- Warms a microplate to 60 °C, within 1 °C across it at 37 °C. One lies above the moving microplate, and one below, turned over front to back.
- The microplate sweeps 284 × 155 mm.
- Datum: plate's centre, seen from above in the upper place.
- Read heads, Ø16, pass through at 25 forward and 25 back. Injector tips need a way 6 wide, reaching 20 left of the rear head.
- A Ø10 shipping rod passes 85.5 right, 25 back.
- Standoffs with M3 threads: ±81 across, ±141 along, on the side away from the microplate. That side also takes two 35 W foil heaters, 148 × 136 each, and at the centre a thermal cut-out on two M3 screws 26 apart.
- The carrier runs 1 mm from the lower one.
- Room from the centre: 89 left, 104 right, 150 forward.
- Two per reader: 1,600 a year.

Even warmth asks for a plate that conducts well and reaches beyond the microplate's sweep. At 296 × 176 mm it overlaps the sweep by 6 mm at the ends and 10 at the sides, and still fits the room.

Aluminium spreads heat far better than steel. At 3 mm thick the plate weighs 0.42 kg, and its 70 W warms it alone by 40 K in 0.42 × 900 × 40 / 70 = 216 s. It is also thick enough for M3 threads and countersinks.

The corner screws are countersunk on the microplate's side, because the carrier passes 1 mm away.

Heads pass through 18 mm holes, 1 mm clear all round, so they don't touch the hot metal. A slot beside one hole admits the injector tips, and a notch in the right edge lets the shipping rod by. Only the upper plate needs these two, but one pattern for both places means a single part at 1,600 a year.

It is laser-cut, then drilled, tapped and countersunk, and black anodised.

The part in build123d (millimetres):

```python
"""Heated plate."""

from build123d import *

HEAD_X, FILTER_Y, MONO_Y = 61, -105, -55  # the two optical axes
PARK_Y = (FILTER_Y + MONO_Y) / 2  # the plate's centre, midway between the two heads
SCAN_X = 38
Y_IN = 80
LOCK_HOLE = (47.5, -55)
LOCK_ROD = 10
LOCK = (HEAD_X + SCAN_X + LOCK_HOLE[0], PARK_Y + Y_IN + LOCK_HOLE[1])  # over the carrier's hole, with the stage at its rear and right stops
HEAT_W = 176
HEAT_L = 296
HEAT_T = 3
HEAT_HOLES = [(x, y) for x in (-81, 81) for y in (-141, 141)]
HEAD_HOLES = [(0, FILTER_Y - PARK_Y), (0, MONO_Y - PARK_Y)]
CUT_OUT_PITCH = 26
TIP_REACH = 20
BARREL_D = 16
CLEAR = {2.5: 2.9, 3: 3.4, 4: 4.5, 5: 5.5}
DOWN = (Align.CENTER, Align.CENTER, Align.MAX)
FACING = {"+z": (0, 0, 0), "-z": (180, 0, 0), "+x": (0, 90, 0), "-x": (0, -90, 0), "+y": (-90, 0, 0), "-y": (90, 0, 0)}
CUT = Mode.SUBTRACT


def facing(way, level, points, frame=Location()):
    """Places on the face that looks that way at that level; points are its other two coordinates."""
    k = "xyz".index(way[1])
    return [frame * Location((*p[:k], level, *p[k:]), FACING[way]) for p in points]


def pair(pitch, x=0, y=0):
    return [(x - pitch / 2, y), (x + pitch / 2, y)]


def holes(places, d, depth):
    with Locations(*places):
        Cylinder(d / 2, depth, align=DOWN, mode=CUT)


def countersunk(places, depth):
    """For ISO 10642 M3."""
    holes(places, CLEAR[3], depth)
    with Locations(*places):
        Cone(CLEAR[3] / 2, 3.4, 1.7, align=DOWN, mode=CUT)


with BuildPart() as plate:
    with BuildSketch():
        RectangleRounded(HEAT_W, HEAT_L, 5)
        SlotCenterPoint((-TIP_REACH / 2, HEAD_HOLES[1][1]), (3 - TIP_REACH, HEAD_HOLES[1][1]), 6, mode=CUT)
        SlotCenterPoint((HEAT_W / 2, LOCK[1] - PARK_Y), (LOCK[0] - HEAD_X, LOCK[1] - PARK_Y), LOCK_ROD + 2, mode=CUT)
    extrude(amount=-HEAT_T)
    holes(facing("+z", 0, HEAD_HOLES), BARREL_D + 2, HEAT_T)
    holes(facing("+z", 0, pair(CUT_OUT_PITCH)), 3, HEAT_T)
    countersunk(facing("-z", -HEAT_T, HEAT_HOLES), HEAT_T)

result = plate.part
```
